Battery packs slide endways into a robot's body over two sills, each 4 mm above the floor plate, and this support keeps a pack's leading end from dropping between them. Lengthwise from the body's centre, the inner sill ends at 38.9 mm and a strap crosses the floor from 65.5 mm on; the support has to lie between. A pack weighs 100 g and has a round underside, 18.4 mm across, in a soft sleeve. It touches along a line 11.6 mm from the body's mid-plane, and some packs are first moved up to 8 mm further out to pass an obstacle. The floor is anodised aluminium. We need four a year, for dry indoor use.

A round pack rests on a line, and that line may lie anywhere from 11.6 to 19.6 mm off the mid-plane. A pad 14 mm wide covers this range with 3 mm over at each side. Along the body there are 26.6 mm between sill and strap; 25 mm fills most of that and leaves the strap free.

The height has to equal the sills', so I cut the pad from 4 mm ABS sheet and nothing needs machining to thickness. ABS is kinder to the pack's sleeve than a metal edge, and with a load of 1 N strength doesn't matter. The outline is a plain rectangle with 1 mm corners, quick to saw and file, or to rout. It mustn't go on a laser: ABS melts and burns there, and its fumes contain hydrogen cyanide. It is glued flat to the floor, so no screw head stands in the pack's way.

The part in OpenSCAD (millimetres):

```openscad
// Pack rail. The origin is the middle of its underside, 52 mm lengthwise from the body's centre and 15.6 mm from the mid-plane.

$fn = 96;

SILL = 4.0;
RAIL_L = 25.0;
RAIL_W = 14.0;
CORNER_R = 1;

linear_extrude(SILL)
    offset(r = CORNER_R)
        square([RAIL_L - 2 * CORNER_R, RAIL_W - 2 * CORNER_R], center = true);
```
